Between the lengthwise web and the outer side plate of a parking robot's frame, a cross rib is needed that ties the two together and lets a rotating drive tube pass. Take the web's face as zero and heights from the base plate's top: the side plate's face is at 220, a bridge plate lies 87 up and must not touch the rib, and the tube, 45 in diameter, runs square through the rib with its axis at 57.7, 44 up. The tube comes down from above with its drive, 10 mm nearer the web, and then slides out to its place; the rib carries no car load, and 200 are made a year.

The tube arrives from above already joined to its drive, so a closed hole is impossible. The rib gets a notch that is open at the top.

The notch is 64 wide, from 37 mm on the web's side of the tube's axis to 27 mm on the other. That leaves 4.5 mm beside the tube both where it is lowered and where it ends up. The floor of the notch lies 3.5 mm below the tube, and its bevelled corners follow the tube's round. An 18 mm strip remains underneath, welded to the base plate along its foot.

The rib is laser-cut from 8 mm S355 and welded in. Its top stands 86 mm up, 1 mm short of the bridge, so that weld distortion cannot lift the bridge off its machined supports.

CAD program (build123d, mm):

```python
"""Clamp rib. x runs outward from the robot's middle and y up from the floor: the web's face is at x = 258, the base plate's top at y = 23."""

from math import asin, cos, degrees, pi, radians
from build123d import *

Z = Vector(0, 0, 1)
PLATE, CLEARANCE = 8, 15
BASE_TOP = CLEARANCE + PLATE
SPINE_X = 254
SKIRT_X = 482
BRIDGE_Z = 110
PIVOT_X = 440
LEDGE_Z = 53
MODULE = 4
TEETH = 50
WORM_D = 48
HELIX = degrees(asin(MODULE / WORM_D))
LEAD = pi * MODULE / cos(radians(HELIX))
PITCH_R = TEETH * LEAD / (2 * pi)
SECTOR_T = 28
WORM_X, WORM_Z = PIVOT_X - PITCH_R - WORM_D / 2, LEDGE_Z + SECTOR_T / 2


def frame(at, axis=Z, x=None):
    return Location(Plane(origin=Vector(at), z_dir=axis, x_dir=x))


def turned(profile):
    """A body of revolution about z from (radius, z) corners."""
    profile = [p for p, q in zip(profile, [*profile[1:], profile[0]]) if p != q]
    return Solid.revolve(Face(Wire.make_polygon([(r, 0, z) for r, z in profile])), 360, Axis.Z)


def drill(holes):
    """Takes drilled, tapped, reamed and countersunk holes out of the part being built."""
    cutters = []
    for h in holes:
        r = (h.tap or h.ream or h.d) / 2
        mouth = [(h.sink / 2, 0), (r, h.sink / 2 - r)] if h.sink else [(r, 0)]
        wall = [(r, h.thread), (h.d / 2, h.thread)] if h.tap and h.blind else []
        last = h.d / 2 if wall else r
        cutters.append(frame(h.at, h.along) * turned([(0, 0), *mouth, *wall, (last, h.depth), (0, h.depth + 0.6 * last * h.blind)]))
    if cutters:
        add(cutters, mode=Mode.SUBTRACT)


def corner_radius(width, height):
    return min(10, min(width, height) / 2 - 1)


def outline(points, radius=0, windows=(), rounds=()):
    """A plate's shape: its corners, less windows (x, y, width, height) and round holes (x, y, d)."""
    with BuildSketch() as shape:
        add(Face(Wire.make_polygon(points if sum(a[0] * b[1] - a[1] * b[0] for a, b in zip(points, [*points[1:], points[0]])) > 0 else points[::-1])))
        if radius:
            fillet(shape.vertices(), radius)
        for x, y, w, h in windows:
            with Locations((x, y)):
                RectangleRounded(w, h, corner_radius(w, h), mode=Mode.SUBTRACT)
        for x, y, d in rounds:
            with Locations((x, y)):
                Circle(d / 2, mode=Mode.SUBTRACT)
    return shape.sketch


def clamp_rib_outline():
    """The tube between the worms drops into its notch."""
    a, b, top = SPINE_X + PLATE / 2, SKIRT_X - PLATE / 2, BRIDGE_Z - 1
    return outline([(a, BASE_TOP), (b, BASE_TOP), (b, top), (WORM_X + 27, top), (WORM_X + 27, WORM_Z - 11), (WORM_X + 12, WORM_Z - 26),
                    (WORM_X - 22, WORM_Z - 26), (WORM_X - 37, WORM_Z - 11), (WORM_X - 37, top), (a, top)])


shape = clamp_rib_outline()
thickness = PLATE
holes = ()

with BuildPart() as part:
    extrude(shape, thickness, dir=Z)
    drill(holes)

result = part.part
```
